We need 10,000 upper housings a year for a heating stirrer whose 320 °C plate carries 200 N. Datum: the bench under the plate's centre, x right, y rearward, mm. The plate's collar rests at z 70.6 on three points at radius 52 (30°, 150°, 270°), where M4 studs reach down to z 44 and lean 0.2. A 140 sealing ring lies at z 66.8. A 52 rotor turns on the axis up to z 73; its motor bracket hangs at z 54.5 on M4 screws at radius 40 (60°, 240°). Leads pass at x ±44. Two M7 potentiometers sit 81 apart with a 131 x 43 scale film. The rear takes a 31.3 x 27.3 snap-in inlet at x -11 and a 15 round socket at x 16.5, both at z 44. Base screws meet it at z 50, at (±66, -129) and (±44, 44). An M4 earth screw enters at z 54.5, at (-40, -40), and M4 screws hold two cable tie mounts at z 50, at (±63, -42). Two 3 mm lamps show through the panel at x -20 and -10. Spills must miss the controls.

The housing carries load, spreads heat and needs many bosses, so it is die-cast in A380 with 3 mm walls and 3° draft. Slides form the panel recess and the rear windows.

The sealing ring's seat stands 3.8 mm above the deck, out of any puddle. Three pads rise from it to z 70.6 and take the plate's load. Below each, a sleeve runs down to z 53, so the studs are free over a long length and bend gently. Its bore widens from 4.7 to 6 mm downward.

The rotor's opening is 62 mm, which leaves 5 mm of air all round. The panel slopes at 50°, and its rounded crest stands about 12 mm above the deck. A trough 110 mm wide lies behind it to catch spills. Beads round the knobs keep drips from the shaft holes. The wall at the inlet is thinned to 2.4 mm for its catches.

CAD program (CadQuery, mm):

```python
"""Housing."""

from math import cos, radians, sin, tan
import cadquery as cq


def polar(r, angle):
    return r * cos(radians(angle)), r * sin(radians(angle))


def both(x, y):
    return [(x, y), (-x, y)]


PLATE_Z = 90
PLATE_T = 1
COLLAR_T = 0.6
RING_GAP = 1.2
TERRACE_H = 2.6
SPREADER_T = 3
WASHER_T = 0.8
STUD_R = 52
STUD_HOLE = 5
SPACER_H = 14
SPREADER_Z = PLATE_Z - PLATE_T - SPREADER_T
SPACER_Z = SPREADER_Z - WASHER_T - SPACER_H
COLLAR_Z = SPACER_Z - COLLAR_T - TERRACE_H
STUDS = [polar(STUD_R, angle) for angle in (30, 150, 270)]  # these carry the plate
FEED_R = 44
FEED_PITCH = 10
FEED_SLOT = 9
HALF, SEAM, DECK, WALL, DRAFT = 79, 26, 63, 3, 3
NOSE_Y, NOSE_Z, SLOPE, SLOPE_L, CHIN = -164, 36.5, 50, 51, 33
VALLEY_Y, VALLEY_R, CORNER_R, EDGE_R = -93, 25, 10, 3
GUTTER_W, GUTTER_L, GUTTER_Y, GUTTER_Z = 110, 16, -99, 59.5
SEAT_D, SEAT_Z = 137, COLLAR_Z - RING_GAP
CEILING = SEAT_Z - WALL
BACK_Y, BACK_W, SOCKET_Z, INLET_X, DIN_X = 82, 72, 44, -11, 16.5
INLET_W = 31.3
INLET_H = 27.3
DIN_D = 15
DIN_FLATS, SNAP_SINK = 13.8, 0.6  # snap-in units sit in a recess that leaves a wall of 2.4
ROTOR_HOLE = 62
BOSS_Z = 54.5
STUD_BOSS_Z = 53
PILLAR_Z = 50
TAP_DEPTH = 7.5
CASE_SCREWS = both(66, -129) + both(44, 44)
BRACKET_R = 40
BRACKET_TURN = 60
BRACKET_SCREWS = [polar(BRACKET_R, BRACKET_TURN + angle) for angle in (0, 180)]
HOUSING_EARTH = (-40, -40)
TIE_MOUNTS = both(63, -42)
KNOB_UP, SLOPE_Y, SLOPE_Z = 26, *polar(1, SLOPE)
PANEL = cq.Plane((0, NOSE_Y + KNOB_UP * SLOPE_Y, NOSE_Z + KNOB_UP * SLOPE_Z), (1, 0, 0), (0, -SLOPE_Z, SLOPE_Y))
BACK = cq.Plane((0, BACK_Y - (SOCKET_Z - SEAM) * tan(radians(DRAFT)), SOCKET_Z), (1, 0, 0), (0, *polar(1, DRAFT)))
OVERLAY_W = 131
OVERLAY_H = 43
OVERLAY_R = 2.5
OVERLAY_T = 0.5
OVERLAY_PLAY = 0.3
KNOBS, LAMPS = both(-40.5, 0), [(-20, 9.5), (-10, 9.5)]
SURROUND_R = 16.2
SURROUND_H = 2
POT_BUSH = 7
PANEL_HOLES = [(POT_BUSH + 0.2, KNOBS), (3.3, LAMPS)]


def placed(form, places, plane="XY"):
    """Copies of a form at points of a plane."""
    shape = form.val()
    return cq.Workplane(plane).pushPoints(places).eachpoint(lambda loc: shape.moved(loc), True)


def rounded(w, h, r, x=0):
    """A rectangle with round corners."""
    return cq.Sketch().push([(x, 0)]).rect(w, h).reset().vertices().fillet(r)


def rod(d, z0, z1):
    """A cylinder from z0 to z1."""
    return cq.Workplane(origin=(0, 0, z0)).circle(d / 2).extrude(z1 - z0)


def post(d0, d1, z0, z1):
    """The same with draft: d0 at z0, d1 at z1."""
    return cq.Workplane(obj=cq.Solid.makeCone(d0 / 2, d1 / 2, z1 - z0, cq.Vector(0, 0, z0)))


def tapped_hole(d, core, depth=TAP_DEPTH, run_out=2):
    """The room of a blind tapped hole that runs along +z."""
    end = depth + run_out
    return (
        cq.Workplane("XZ")
        .polyline([(0, 0), (d / 2, 0), (d / 2, depth), (core / 2, depth), (core / 2, end), (0, end + 0.3 * core)])
        .close()
        .revolve(360, (0, 0, 0), (0, 1, 0))
    )


def boss(z0, z1):
    """A cast boss, cored from z0 for an M4 thread."""
    return post(8, 8 + 0.06 * (z1 - z0), z0, z1).cut(post(3.2, 2.5, z0, z0 + 8))


def across(*points):
    """A side profile (y, z), run right across the product."""
    return cq.Workplane("YZ").polyline(points).close().extrude(150, both=True)


def under(z):
    """All that lies under the height z, or under the sloping underside of the nose."""
    def chin(height):
        return NOSE_Y + (NOSE_Z - height) / tan(radians(CHIN)), height
    return across(chin(80), (chin(80)[0], -60), (150, -60), (150, z), chin(z))


def plan(inset):
    """The outline from above: straight flanks, a round rear and a flat for the sockets."""
    return (
        cq.Sketch()
        .circle(HALF - inset)
        .push([(0, -90)])
        .rect(2 * (HALF - inset), 180)
        .reset()
        .push([(0, (BACK_Y - inset) / 2)])
        .rect(BACK_W - 2 * inset, BACK_Y - inset)
        .reset()
        .clean()
        .vertices(cq.selectors.BoxSelector((-60, 50, -1), (60, 90, 1)))
        .fillet(5)
    )


def hull(inset):
    """The housing's solid form, set in from its outer face."""
    skirt = 4
    nose = PANEL.toWorldCoords((0, -KNOB_UP - 20, -inset))
    crest = PANEL.toWorldCoords((0, SLOPE_L - KNOB_UP - 0.7 * inset, -inset))
    side = (
        across((nose.y, nose.z), (90, nose.z), (90, DECK - inset), (VALLEY_Y, DECK - inset), (crest.y, crest.z))
        .edges(cq.selectors.NearestToPointSelector((0, VALLEY_Y, DECK - inset)))
        .fillet(VALLEY_R)
    )
    form = (
        cq.Workplane(origin=(0, 0, SEAM - skirt))
        .placeSketch(plan(inset - skirt * tan(radians(DRAFT))))
        .extrude(60, taper=DRAFT)
        .intersect(side)
    )
    form = form.faces("<Y").edges("<X or >X").fillet(CORNER_R - inset)
    # the rim of the top, without the two lines that cross it at the valley
    return (
        form.faces()
        .filter(lambda f: f.normalAt().z > 0.9)
        .edges()
        .filter(lambda e: not (abs(e.Center().x) < 1 and abs(e.Center().y - VALLEY_Y) < 10))
        .fillet(EDGE_R - inset / 2)
    )


def gutter(grow):
    """The spill trough behind the raised panel."""
    return (
        cq.Workplane(origin=(0, GUTTER_Y, GUTTER_Z - grow))
        .placeSketch(rounded(GUTTER_W + 1.5 * grow, GUTTER_L + 1.5 * grow, 3 + grow))
        .extrude(14, taper=-20)
        .faces("<Z")
        .edges()
        .fillet(1.5 + grow / 2)
    )


def overlay_recess():
    return (
        cq.Workplane(PANEL)
        .workplane(offset=-OVERLAY_T)
        .placeSketch(rounded(OVERLAY_W + 2 * OVERLAY_PLAY, OVERLAY_H + 2 * OVERLAY_PLAY, OVERLAY_R + OVERLAY_PLAY))
        .extrude(OVERLAY_T, taper=-45)
    )


def surround():
    """The bead round a knob."""
    r, rise = SURROUND_R, SURROUND_H + OVERLAY_T
    inner = r - 2 * rise - 1.4
    section = (
        cq.Sketch()
        .polygon([(inner, 0), (r, 0), (r - rise, rise), (r - rise - 1.4, rise), (inner, 0)])  # flanks at 45 degrees
        .vertices(">Y")
        .fillet(1.5)
    )
    return cq.Workplane("XZ", origin=(0, 0, -OVERLAY_T)).placeSketch(section).revolve(360, (0, 0, 0), (0, 1, 0))


def din_section(play=0):
    """Two flats keep the thermometer socket from turning."""
    return cq.Sketch().circle((DIN_D + play) / 2).rect(DIN_FLATS + play, 2 * DIN_D, mode="i")


def back_openings():
    """Windows for the mains inlet and the thermometer socket."""
    depth = 25
    flare = depth * tan(radians(DRAFT + 2))
    inner = cq.Workplane(BACK).workplane(offset=-WALL)
    inlet = inner.placeSketch(rounded(INLET_W + 0.3, INLET_H + 0.3, 1, INLET_X)).extrude(depth, taper=-DRAFT - 2)
    din = inner.placeSketch(
        din_section(0.3).moved(cq.Location((DIN_X, 0, 0))),
        din_section(0.3 + 2 * flare).moved(cq.Location((DIN_X, 0, depth))),
    ).loft(combine=False)
    recess = (
        cq.Workplane(BACK)
        .workplane(offset=-SNAP_SINK)
        .placeSketch(rounded(INLET_W + 3.3, INLET_H + 3.3, 0.6, INLET_X))
        .extrude(22, taper=-DRAFT - 2)
    )
    return inlet.union(recess).union(din)


def housing_room():
    """The hollow inside, round its screw bosses."""
    seat = post(SEAT_D - 2 * WALL + 1, SEAT_D - 2 * WALL, DECK - WALL - 1, CEILING).faces(">Z").edges().fillet(1.5)
    gutter_rim = cq.selectors.BoxSelector(
        (-66, GUTTER_Y - 17, DECK - WALL - 1), (66, GUTTER_Y + 15, DECK + 7), boundingbox=True
    )
    return (
        hull(WALL)
        .union(seat)
        .cut(gutter(WALL))
        .edges(gutter_rim)
        .fillet(1)
        .cut(placed(boss(PILLAR_Z, 75), CASE_SCREWS + TIE_MOUNTS))
        .cut(placed(boss(BOSS_Z, SEAT_Z), [*BRACKET_SCREWS, HOUSING_EARTH]))
        # long sleeves leave the plate's studs free to lean as it grows
        .cut(placed(post(10.5, 11.3, STUD_BOSS_Z, SEAT_Z), STUDS))
        .union(placed(post(STUD_HOLE + 1, STUD_HOLE - 0.3, STUD_BOSS_Z, COLLAR_Z + TERRACE_H), STUDS))
    )


def housing_casting():
    # ways for rotor and leads
    rotor_way = post(ROTOR_HOLE, ROTOR_HOLE + 0.5, CEILING, SEAT_Z)
    lead_ways = (
        cq.Workplane(origin=(0, 0, CEILING))
        .pushPoints(both(FEED_R, 0))
        .slot2D(FEED_PITCH + FEED_SLOT + 2, FEED_SLOT + 2, 90)
        .extrude(WALL, taper=-5)
    )
    return (
        hull(0)
        .union(post(SEAT_D + 1, SEAT_D, DECK - 1, SEAT_Z))
        .edges(cq.selectors.NearestToPointSelector((0, 0, DECK)))
        .fillet(2)
        .union(placed(post(9, 8.4, SEAT_Z, COLLAR_Z + TERRACE_H), STUDS))  # pads for the collar
        .cut(gutter(0))
        .cut(housing_room())
        .cut(under(SEAM))
        .cut(overlay_recess())
        .cut(back_openings())
        .union(placed(surround(), KNOBS, PANEL))
        .cut(rotor_way)
        .cut(lead_ways)
    )


screws = [(*p, PILLAR_Z) for p in CASE_SCREWS + TIE_MOUNTS] + [(*p, BOSS_Z) for p in (*BRACKET_SCREWS, HOUSING_EARTH)]
housing = housing_casting().cut(placed(tapped_hole(4, 3.3), screws))
for d, places in PANEL_HOLES:
    housing = housing.cut(placed(rod(d, -WALL, 0), places, PANEL))

result = housing
```
